A pin of 50 mm diameter is pressed into a cast fork and carries one end of a robot's link rod. The press fit takes the working load. Should it ever loosen, the pin must neither creep out nor turn; this part sees to that.

Measured from the pin's axis and the fork's outer face:
- the pin stands 14 mm out of the face;
- a slot across one side of it starts at the face, is 6.5 mm wide along the pin, and has a flat floor 19 mm from the axis;
- two M8 threads in the face lie on that side, 37 mm from the axis and 20 mm either way of the slot's middle.

The part goes on after the pin is in, and comes off for service without moving it. It works in dust and oil mist. Two per robot, 3,000 a year.

A flat plate in the slot does both jobs. Its faces stop the pin from moving along its axis, and its straight edge on the slot's floor stops it from turning.

The plate is 6.35 mm thick, which leaves 0.15 mm in the 6.5 mm slot. Hot-rolled sheet can be up to about 0.3 mm thicker than its nominal size, and would then not go in. So the sheet is ordered at 6.2 to 6.4 mm and gauged before it is cut; the zinc adds about 0.02 mm, and at least 0.08 mm stays free. The edge stands 0.2 mm off the floor, so it slides in from the side without force. It reaches almost 6 mm into the pin, over a chord of about 32 mm.

The outline is 30 x 64 mm with 4 mm corners, enough to surround two 9 mm holes 40 mm apart. As there is no steady load, mild steel S235 will do. It is laser cut in one pass with its holes, tumbled to break the edges, and zinc plated against rust.

The part in CadQuery (millimetres):

```python
"""Lock plate."""

import cadquery as cq

CLEAR = {3: 3.4, 4: 4.5, 5: 5.5, 6: 6.6, 8: 9, 10: 11, 12: 13.5, 16: 17.5, 20: 22}
LOCK_PLATE = (30, 64, 6.35)
LOCK_FLAT = 19
LOCK_SCREWS = [(-37, -20), (-37, 20)]


def make_lock_plate():
    width, length, thickness = LOCK_PLATE
    return (
        cq.Workplane("XY")
        .box(width, length, thickness, centered=(True, True, False))
        .edges("|Z")
        .fillet(4)
        .translate((-LOCK_FLAT - 0.2 - width / 2, 0, 0))
        .cut(cq.Workplane("XY").pushPoints(LOCK_SCREWS).circle(CLEAR[8] / 2).extrude(thickness))
    )


result = make_lock_plate()
```
